This is the outer half of a drone arm's fold joint. Datum: middle of the butt face, x out along the arm, y to the hinge.
- Hinge: 6 mm screw, shoulder 40 mm long, upright at (0, 29). It passes the fixed half's knuckle, 8 mm in radius and 23 mm high over its bushes, centred, with a 1 mm disc spring on top, squeezed by 0.2 mm.
- Folded by 105°, it stops on the knuckle's back: a flat 8 mm from the hinge, facing 101.5° from x.
- Lock lever: 4 mm pin, upright at (5, −31), in a fork with a 14.4 mm gap. Opened, the lever stops on a face at y = −36.5.
- Arm tube: 40 mm outside, starting at x = 12, with a 3 mm dowel from below at x = 42.
- Leads need a 34 mm way.

The rotor lifts 150 N at x = 450. The lock pin carries 1.4 kN, the hinge screw up to 6 kN when a folded arm is knocked. 1,200 a year.

Ears, lug and sleeve must keep their places to one face, so the joint is milled from one piece of 6061, which also takes the pressed dowel well.

The ears reach 20 mm above and below centre, to suit the screw's shoulder. The gap between them is 23.8 mm: the knuckle, plus the spring at its squeezed height. That leaves ears 7.7 and 8.5 mm thick, on which 6 kN bears with 62 MPa. A wall behind the gap, 8.5 mm from the hinge, meets the knuckle's back at 105°. The lever's lug is 14 mm high. The 3 mm of metal between its pin and the butt face shears at only 1,400 / (2 x 3 x 14) = 17 MPa.

The tube is bonded into a sleeve of 55 mm outside diameter. Three lands hold it, and the outer two are 48 mm apart, so 150 N x 410 mm puts about 1.3 kN on each. Between the lands the sleeve is hollowed to 51 mm, which saves 67 g an arm. The middle land carries the dowel.

CAD program (build123d, mm):

```python
"""Moving joint."""

import math
from build123d import *

PIN_PRESS = 2.98
PIN_IN = 30
HINGE_Y = 29
KNUCKLE_R = 8
KNUCKLE_H = 21
EAR_TOP = 20
HEAD_L = 14
BACK_R = 4
EAR_FLOOR = 20
EAR_WALL = 8.5
EAR_ROOT_R = 2.5
SLEEVE_STOP = 12
JOINT_WAY_D = 34
WAY_CHAMFER = 1
FIXED_R = 24
BLEND_R = 10
SLEEVE_R, SLEEVE_L, SLEEVE_END_R, COLLAR_R, MOVING_L, MOVING_BORE, HEAD_BLEND_R = 27.5, 65, 5, 22, 69, 40.2, 5
HOLLOW_D, HOLLOW_L, HOLLOW_XS = 51, 16, (22, 45)  # the sleeve is hollowed between three bonded lands
BUSH_FLANGE_T = 1
HINGE_D = 6
HINGE_DISC_H = 1
HINGE_SQUEEZE = 0.2
FLANGE_Z = KNUCKLE_H / 2 + BUSH_FLANGE_T
EAR_ROOF = FLANGE_Z + HINGE_DISC_H - HINGE_SQUEEZE
LEVER_X = 5
LEVER_Y = -31
HOOK_H = 14
HOOK_OUT = -36.5
LEVER_PIN_D = 4


def facing(point, way):
    """A place at the point whose z looks that way."""
    return Location(Plane(origin=point, z_dir=way))


def rounded(*corners):
    """A flat face through corners (x, y, radius)."""
    face = Face(Wire.make_polygon([c[:2] for c in corners]))
    for x, y, radius in corners:
        if radius:
            face = face.fillet_2d(radius, [face.vertices().sort_by_distance((x, y, 0))[0]])
    return face if face.normal_at().Z > 0 else -face


def blended(*strips, radius=BLEND_R):
    """Across a joint half (y, z): its round body, and the strips (width, angle) that stand out of it, blended at their roots."""
    with BuildSketch() as section:
        Circle(FIXED_R)
        for width, angle in strips:
            with Locations(Rot(0, 0, angle)):
                Rectangle(2 * FIXED_R, width, align=(Align.MIN, Align.CENTER))
        if strips:
            fillet(section.vertices().filter_by(lambda v: abs(math.hypot(v.X, v.Y) - FIXED_R) < 0.01 and abs(v.Y) > 0.01), radius)
    return section.sketch


out = HINGE_Y + KNUCKLE_R
with BuildPart() as joint:
    with BuildSketch(Plane.YZ):
        add(blended((2 * EAR_TOP, 0), (HOOK_H, 180), radius=HEAD_BLEND_R))
    extrude(amount=HEAD_L)
    with BuildSketch():  # the ears' block and the lever's lug have rounded backs
        add(rounded((0, out, 0), (0, HOOK_OUT, 0), (HEAD_L, HOOK_OUT, BACK_R), (HEAD_L, out, BACK_R)))
    extrude(amount=FIXED_R + 1, both=True, mode=Mode.INTERSECT)
    with BuildSketch():
        add(rounded((HEAD_L, 0, 0), (MOVING_L, 0, 0), (MOVING_L, COLLAR_R, 0), (SLEEVE_L, COLLAR_R, 0), (SLEEVE_L, SLEEVE_R, SLEEVE_END_R), (HEAD_L, SLEEVE_R, 0)))
        with Locations(*[(x, 0) for x in HOLLOW_XS]):
            Rectangle(HOLLOW_L, HOLLOW_D / 2, align=(Align.MIN, Align.MIN), mode=Mode.SUBTRACT)
    revolve(axis=Axis.X)
    with Locations((0, HINGE_Y)):
        Cylinder(KNUCKLE_R, 2 * EAR_TOP)
    with BuildSketch(Plane.YZ):
        add(rounded((EAR_FLOOR, EAR_ROOF, EAR_ROOT_R), (EAR_FLOOR, -FLANGE_Z, EAR_ROOT_R), (out + 1, -FLANGE_Z, 0), (out + 1, EAR_ROOF, 0)))
    extrude(amount=EAR_WALL, both=True, mode=Mode.SUBTRACT)
    with Locations(*[facing((x, 0, 0), (1, 0, 0)) for x in HOLLOW_XS]):  # lead-ins to the inner lands
        CounterSinkHole(MOVING_BORE / 2, MOVING_BORE / 2 + 0.5, 1, 90)
    with Locations(facing((MOVING_L, 0, 0), (1, 0, 0))):
        CounterSinkHole(MOVING_BORE / 2, MOVING_BORE / 2 + 0.5, MOVING_L - SLEEVE_STOP, 90)
    with Locations(facing((0, 0, 0), (-1, 0, 0))):
        CounterSinkHole(JOINT_WAY_D / 2, JOINT_WAY_D / 2 + WAY_CHAMFER, SLEEVE_STOP + 1, 90)
    with Locations((0, HINGE_Y)):
        Hole(HINGE_D / 2)
    with Locations((LEVER_X, LEVER_Y)):
        Hole(LEVER_PIN_D / 2 + 0.015)
    with Locations(facing((SLEEVE_STOP + PIN_IN, 0, -SLEEVE_R), (0, 0, -1))):
        Hole(PIN_PRESS / 2, SLEEVE_R / 2)

result = joint.part
```
